Each wheel drive of a pool robot slides into a round socket in the hull from outside. This part holds the gearmotor in that socket.

Datum: the socket's shoulder; outward is positive, in mm.

- Socket: a 27.4 hole below the shoulder and a 30.4 bore above it. A key 3.6 wide stands in the bore from 0 to 3, reaching in to 13.8 from the axle.
- Gearmotor: 25 across, face at −6, boss 7 × 2.5, two M3 holes 17 apart and 4 deep.
- A cover's spigot, 27.2 across, comes down to 1.7 and must hold this part on the shoulder. An O-ring needs the bore free above 6.2.
- A 10 mm coupling turns inside from −3.2. Its set screw at 1.5 is tightened from the side before fitting.
- Stall torque 0.3 N m. Dry; 90,000 a year.

The shape follows from two diameters: a narrow neck that drops through the hole to the motor's face, and a wider rim that rests on the shoulder. That makes a stepped cup. The cover's spigot ends 0.1 mm above an inner ledge, so the cup is trapped on the shoulder without screws of its own.

The floor is 2 mm thick. An M3 × 5 screw then takes 3 mm of thread and stays clear of the bottom of the motor's 4 mm holes. A 7.1 mm hole centres the cup on the motor's boss.

One slot, 3.9 mm wide, does two jobs. It straddles the socket's key, and it lets a hex key reach the coupling's set screw on the bench. At stall the key takes 0.3 N m / 14.4 mm = 21 N on about 3.2 mm², under 7 MPa.

Glass-filled nylon is stiff enough for these thin steps, and the place is dry. It is injection moulded, parted at the rim, with the inside, holes and slot all in the core.

CAD program (FreeCAD, mm):

```python
"""Motor bracket. A stepped cup on the motor's face. The cover's spigot holds it on the socket's shoulder; its slot takes the socket's key and lets the hex key in."""

import math
import FreeCAD as App
import Part
from FreeCAD import Vector

DRAFT = math.tan(math.radians(0.6))  # on the slot
MOTOR_HOLES = 17
MOTOR_BOSS = (7, 2.5)
MOTOR_FACE, BRACKET_T, LEDGE = -6, 2, 1.6
SOCKET_L, SOCKET_BORE, SOCKET_HOLE, SOCKET_KEY = 9, 30.4, 27.4, 3.6
GLAND_D, GLAND_W = 27.2, 2.8  # O-ring 27 x 2


def rod(d, z0, z1, x=0.0, y=0.0):
    return Part.makeCylinder(d / 2, z1 - z0, Vector(x, y, z0))


def rib(a, b, t, root, tip):
    """A rib from a to b, t thick at its tip, with draft toward its root."""
    a, b = Vector(*a), Vector(*b)
    grow = 2 * DRAFT * abs(tip - root)
    length = (b - a).Length
    along = (b - a) * (1 / length)
    across = Vector(-along.y, along.x, 0)
    ends = []
    for z, g in ((root, grow), (tip, 0)):
        middle = (a + b) * 0.5 + Vector(0, 0, z)
        u, v = along * ((length + g) / 2), across * ((t + g) / 2)
        ends.append(Part.makePolygon([middle - u - v, middle + u - v, middle + u + v, middle - u + v, middle - u - v]))
    return Part.makeLoft(ends, True, True)


def turned(profile):
    """The solid of revolution of a closed profile (r, z)."""
    points = [Vector(r, 0, z) for r, z in profile]
    face = Part.Face(Part.makePolygon(points + points[:1]))
    return face.revolve(Vector(0, 0, 0), Vector(0, 0, 1), 360)


floor, end, neck, rim = MOTOR_FACE + BRACKET_T, SOCKET_L - GLAND_W, SOCKET_HOLE / 2 - 0.15, SOCKET_BORE / 2 - 0.15
bracket = turned([(MOTOR_BOSS[0] / 2 + 0.05, MOTOR_FACE), (neck - 0.6, MOTOR_FACE), (neck - 0.07, MOTOR_FACE + 0.6), (neck, 0), (rim - 0.07, 0), (rim, end), (GLAND_D / 2 + 0.15, end),
                  (GLAND_D / 2 + 0.08, LEDGE), (neck - 1.6, LEDGE), (neck - 1.7, floor), (MOTOR_BOSS[0] / 2 + 0.05, floor)])
bracket = bracket.cut([rod(3.3, MOTOR_FACE, floor, s * MOTOR_HOLES / 2) for s in (-1, 1)])
bracket = bracket.cut(rib((0, 9), (0, rim + 1), SOCKET_KEY + 0.3, end, -1.6))

result = bracket
Part.show(result)
```
